The front left arm of a folding quadcopter is a channel, open below, with a motor pod at its end. This part closes it and carries the landing foot. Millimetres: x along the arm from the hinge axis, y toward the nose, z up from the pod's underside.

- The channel is 8.8 wide inside, centred on y 3.7; from about x 15.5 toward the hinge its nose-side wall slants in by 0.36 per mm. The pod, at x 95.9, is 9.9 in inner radius.
- The arm's underside is level from x 82.9 outward and rises 0.07 per mm toward the hinge. Nearer the hinge a ramp takes it up to z 8.5. The hinge eye has a radius of 6.9.
- Bosses for 1.7 mm screws, 2.8 above the underside, stand at (32, 3.7), (97.4, 10.3) and (97.4, −2.9).
- The underside of the motor's floor is at z 6.5. Three bosses for the motor's screws, 4.8 across, hang from it to z 5.7, and the screws' heads to z 4.5, at (101.4, 3.7), (93.2, 8.5) and (93.2, −1.1).
- An oval light window, 17.4 x 5.4, shows at x 50; its flange, 22 x 7.4, lies on this part's upper side.
- The foot touches ground at z −45 and takes 5 N from below.
- 60,000 a year.

Cover and leg are one ABS moulding, which saves a joint at the point where the ground hits.

The plate is 1.1 mm thick, follows the arm's underside and lies inside the channel with 0.1 mm of play a side. Three screws hold it, their heads sunk in wells.

The leg tapers from 9.4 x 8 mm to 4.8 x 4.2 mm, so it draws from the mould, and is hollow with 1.2 mm walls to save mass. A landing should not hang on the screws. The leg's outer walls therefore go on above the plate to z 6.4, just 0.1 mm under the motor's floor, and a knock on the foot goes straight into the pod.

The window's opening is 17.8 x 5.6 mm, so the window drops in while a wider flange behind it would stay trapped. A small flat on the cover's rim leaves 0.6 mm for the gate's stub.

The part in CadQuery (millimetres):

```python
"""Front left cover."""

from math import atan2, cos, hypot, radians, sin, sqrt, tan
import cadquery as cq

ARM_WALL = 1.1
DRAFT = 1
PLAY = 0.1
SHANK_HOLE = 2
WELL = 3.6
WELL_BOSS = 5.8
LENGTH, OFFSET, SLOPE, ROOT = 95.9, 3.7, 0.07, 8.5
OUTER = [(0, 3.6), (15.5, 9.2)]
INNER = (0, -1.8)
RAMP = (9.5, 19.5)
WINDOW_AT, SCREW_AT, LEG = 50, 32, 45
ARM_WIDE = 11
RAMP_SLOPE = 35
EYE_R = 6.9
POD_R = 11
POD_FLOOR = 7.6
POD_SCREW = (1.5, 6.6)
GATE_FLAT = 9.3  # from the pod's axis to a flat on the cover's rim, where the gate's vestige has 0.6 of room
LEG_AT, LEG_TOP, LEG_TIP = 4.8, (9.4, 8), (4.8, 4.2)
SPIGOT_WIDE, SPIGOT_FROM = 8.6, 2.7
WINDOW = (17.4, 5.4)


def slope(angle):
    return tan(radians(angle))


def oblong(wide, long, radius):
    return cq.Sketch().rect(wide, long).vertices().fillet(radius)


def post(x, y, d, z0, z1):
    """A boss or cored hole, d across, from z0 to z1."""
    return cq.Workplane("XY", origin=(x, y, z0)).circle(d / 2).extrude(z1 - z0)


def behind(point, normal):
    """All that lies behind a cutting plane whose normal points into the material that stays."""
    return cq.Workplane(cq.Plane(point, normal=normal)).rect(400, 400).extrude(-400)


def arm_prism(inset):
    """The arm's outline, drawn up and narrowing by DRAFT degrees a side."""
    half, neck, corner = ARM_WIDE / 2, 7, 4
    # the neck's fillets touch the arm's sides and the pod's circle
    run, rise = sqrt((POD_R + neck) ** 2 - (half + neck) ** 2), half + neck
    share = POD_R / (POD_R + neck)
    # the fillet where the outer side bends
    (x0, y0), (x1, y1) = OUTER
    bend = atan2(y1 - y0, x1 - x0)
    reach = corner * tan(bend / 2)
    return (
        cq.Workplane("XY")
        .moveTo(*INNER)
        .lineTo(LENGTH - run, OFFSET - half)
        .tangentArcPoint((LENGTH - share * run, OFFSET - share * rise), relative=False)
        .threePointArc((LENGTH + POD_R, OFFSET), (LENGTH - share * run, OFFSET + share * rise))
        .tangentArcPoint((LENGTH - run, OFFSET + half), relative=False)
        .lineTo(x1 + reach, y1)
        .tangentArcPoint((x1 - reach * cos(bend), y1 - reach * sin(bend)), relative=False)
        .lineTo(x0, y0)
        .close()
        .offset2D(-inset)
        .extrude(26, taper=DRAFT)
    )


def underside(x):
    return max(LENGTH - POD_R - 2 - x, 0) * SLOPE


def under_arm(lift):
    """All that lies under the arm, whose underside is raised by lift."""
    knee = LENGTH - POD_R - 2
    # the ramp crosses the arm from RAMP[0] on its outer side to RAMP[1] on its inner
    outward = cq.Vector(ARM_WIDE, RAMP[1] - RAMP[0], 0).normalized() * slope(RAMP_SLOPE)
    normal = (cq.Vector(0, 0, -1) - outward).normalized()
    start = cq.Vector(RAMP[0], OFFSET + ARM_WIDE / 2, ROOT) - normal * lift
    root = (
        cq.Workplane("XY", origin=(-12, -15, -50))
        .box(57, 40, 50 + ROOT + lift, centered=False)
        .cut(behind(start, normal))
    )
    return (
        cq.Workplane("XZ", origin=(0, 25, 0))
        .polyline([(-12, -50), (130, -50), (130, lift), (knee, lift), (5, underside(5) + lift), (-12, underside(5) + lift)])
        .close()
        .extrude(40)
        .union(root)
    )


def cover_screws():
    """x, y and the seat under each head."""
    pod = [(LENGTH + POD_SCREW[0], OFFSET + side * POD_SCREW[1]) for side in (1, -1)]
    return [(x, y, underside(x) + 1.7) for x, y in [(SCREW_AT, OFFSET), *pod]]


def leg(inset):
    """The landing leg, or the room inside it."""
    (a, b), (c, d) = LEG_TOP, LEG_TIP
    rise = 2 if inset else 0
    top = oblong(a - 2 * inset, b - 2 * inset, 2.2 - inset)
    tip = oblong(c - 2 * inset, d - 2 * inset, 1.6 - inset)
    strut = (
        cq.Workplane("XY", origin=(LENGTH + LEG_AT, OFFSET, 0))
        .placeSketch(top.moved(cq.Location((0, 0, rise))), tip.moved(cq.Location((0, 0, 2 * inset - LEG))))
        .loft(ruled=True)
    )
    return strut if inset else strut.faces("<Z").edges().fillet(0.8)


def leg_spigot():
    """The leg's outer walls go on up to the pod's floor, so that the pod bears a knock on the foot."""
    high = POD_FLOOR - ARM_WALL - PLAY - ARM_WALL
    base = cq.Workplane("XY", origin=(LENGTH + LEG_AT, OFFSET, ARM_WALL))
    room = base.placeSketch(oblong(LEG_TOP[0] - 2 * ARM_WALL, SPIGOT_WIDE - 2 * ARM_WALL, 1.4)).extrude(high, taper=-0.5)
    return (
        cq.Workplane("XY", origin=(LENGTH + LEG_AT, OFFSET, ARM_WALL))
        .placeSketch(oblong(LEG_TOP[0], SPIGOT_WIDE, 2.6))
        .extrude(high, taper=0.5)
        .cut(room)
        .cut(behind((LENGTH + SPIGOT_FROM, 0, ARM_WALL), (1, 0, -slope(DRAFT))))
    )


cover = arm_prism(ARM_WALL + PLAY).intersect(under_arm(ARM_WALL))
for x, y, seat in cover_screws():
    cover = cover.union(post(x, y, WELL_BOSS - 0.3, seat - 1.2, seat + ARM_WALL))
cover = cover.cut(under_arm(0)).cut(post(0, 0, 2 * EYE_R + 0.6, 0, 20))

cover = cover.union(leg(0)).union(leg_spigot()).cut(leg(ARM_WALL))
cover = cover.cut(behind((0, OFFSET - GATE_FLAT, 0), (0, 1, -slope(DRAFT))))

for x, y, seat in cover_screws():
    cover = cover.cut(post(x, y, WELL - 0.1, seat, seat - 2.5))
    cover = cover.cut(post(x, y, SHANK_HOLE, seat, seat + ARM_WALL))

window = (
    cq.Workplane("XY", origin=(WINDOW_AT + 0.6 * SLOPE, OFFSET, 0))
    .slot2D(WINDOW[0] + 0.4, WINDOW[1] + 0.2)
    .extrude(12)
)
result = cover.cut(window)
```
